- First rigid tube of a leaf blower's air duct; the user's handle is clamped on it.
- Datum: tube axis; z along the flow, from where the bellows' cuff begins.
- Bellows: cuff bore 75.3 mm, z 0 to 26, held by a hose clip; it must not slip off.
- Handle ring: 28 mm wide, bore 76.9 mm, its middle slides from z 39.5 to 200.8 and must not turn. Its keyway has a 9.3 mm radius, centred 33 mm from the axis.
- Next tube: socket bore 77.6 mm, from z 215 to 275. It is pushed on and given a quarter turn. It ends in two opposite round pockets, radius 7.05 mm, centred at z 249, 34.5 mm from the axis and square to the keyway, behind necks 0.6 mm tighter.
- Air at 0.05 bar, 0.29 m3/s. Two tubes, 0.3 kg together, hang from it; jet thrust 26 N.
- 30,000 a year.

The loads are small, so low mass and a smooth bore decide. I blow the tube in HDPE, 77 mm outside with a 2 mm wall. The 73 mm bore passes 0.29 m3/s at 69 m/s.

Blow moulding lets the wall itself form every feature:
- **Bellows end:** the first 26 mm are 75.4 mm across, for the cuff. Beyond it the tube runs 8 mm into the bellows with a 0.8 mm bead, so the clipped cuff cannot slide off.
- **Rib:** a round rib of 9 mm radius stands 3.5 mm proud from z 29 to 213. It fits the ring's keyway and keeps the ring from turning over the whole slide. At the far end the ring starts at z 186.8; the rounded end of a rib that stopped at z 187 would sink into the tube by z 185, and only the clamp's friction would hold the ring there. Ending at z 213, the rib leaves 2 mm to the next tube's socket, and keeps 17 mm of its full height in the ring.
- **Lugs:** two hollow domes of 7 mm radius stand 3 mm proud at z 249. They snap through the socket's tighter necks and rest in its pockets.

All of them are rounded, so the wall stretches evenly. Both ends are trimmed after blowing; the tube ends at z 275.

The model, in CadQuery:

```python
"""Handle tube."""

import cadquery as cq

CUFF_L = 26
BEAD_H, BEAD_L = 0.8, 8  # the bead lies behind the bellows' cuff and its clip
TUBE_R, TUBE_WALL, LUG_BACK = 38.5, 2, 26
TUBE_L, LUG_R, LUG_SUNK, RIB_R, RIB_SUNK, RIB_ENDS = 275, 7, 4, 9, 5.5, (CUFF_L + 3, 213)  # the rib keys the handle's ring over its whole slide, and ends 2 short of the next tube's socket


def tube_body(inset):
    """The handle tube, with a rib."""
    r = TUBE_R - inset
    body = (
        cq.Workplane("XZ")
        .polyline([
            (0, -BEAD_L),
            (r - BEAD_H, -BEAD_L),
            (r, -BEAD_L * 0.55),
            (r - BEAD_H, 0),
            (r - BEAD_H, CUFF_L),
            (r, CUFF_L + 2),
            (r, TUBE_L),
            (0, TUBE_L),
        ])
        .close()
        .revolve(360, (0, 0, 0), (0, 1, 0))
        .rotate((0, 0, 0), (0, 0, 1), 45)
    )
    lugs = (
        cq.Workplane("XY", origin=(0, 0, TUBE_L - LUG_BACK))
        .pushPoints([(TUBE_R - LUG_SUNK, 0), (LUG_SUNK - TUBE_R, 0)])
        .sphere(LUG_R - inset)
    )

    r, z0, z1 = RIB_R - inset, RIB_ENDS[0] + inset, RIB_ENDS[1] - inset
    rounding = r - 0.2
    rib = (
        cq.Workplane("XZ", origin=(0, TUBE_R - RIB_SUNK, 0))
        .moveTo(0, z0)
        .lineTo(r - rounding, z0)
        .tangentArcPoint((r, z0 + rounding), relative=False)
        .lineTo(r, z1 - rounding)
        .tangentArcPoint((r - rounding, z1), relative=False)
        .lineTo(0, z1)
        .close()
        .revolve(360, (0, 0, 0), (0, 1, 0))
    )
    return body.union(lugs).union(rib)


result = tube_body(0).cut(tube_body(TUBE_WALL))
```
